- The rigid core of the point where one fibre-optic cable becomes two.
- Inside, at mid-length, sits a soft guide 20 mm long. Its sealing lands are 6.74 mm across and want about 0.05 mm of squeeze a side.
- One 3.0 mm jacket enters at one end, two side by side (6.0 mm wide) at the other.
- Epoxy fills the space between guide and tube end on both sides and has to carry a 50 N pull on the cable.
- A shrink sleeve, 8 mm inside as supplied, must slip over it.
- At most 45 mm long.
- No edge may cut a jacket.
- 50,000 a year, cheaply.

The guide's lands ask for a bore near 6.64 mm, and a standard tube has it: 9/32 inch, 7.14 mm outside with a 0.25 mm wall. Buying that size avoids any tooling, and the 8 mm sleeve still slips over.

I cut it 36 mm long. With the guide in the middle that leaves 8 mm of potting at each end, a bond of π × 6.64 × 8 = 167 mm², so 50 N loads it with only 0.30 MPa. The wall's section of 5.4 mm² sees about 9 MPa. The thin wall is there for slimness, and stainless steel 304 keeps it stiff enough that the potting and the fibres inside are not bent.

The tube is sawn square and then tumbled, which takes the burrs off both edges before any jacket passes them.

The part in CadQuery (millimetres):

```python
"""Split tube."""

import cadquery as cq

TUBE_L = 36.0
TUBE_D = 7.14
TUBE_WALL = 0.25
TUBE_BORE = TUBE_D - 2 * TUBE_WALL

result = (
    cq.Workplane("XY")
    .circle(TUBE_D / 2)
    .circle(TUBE_BORE / 2)
    .extrude(TUBE_L)
)
```
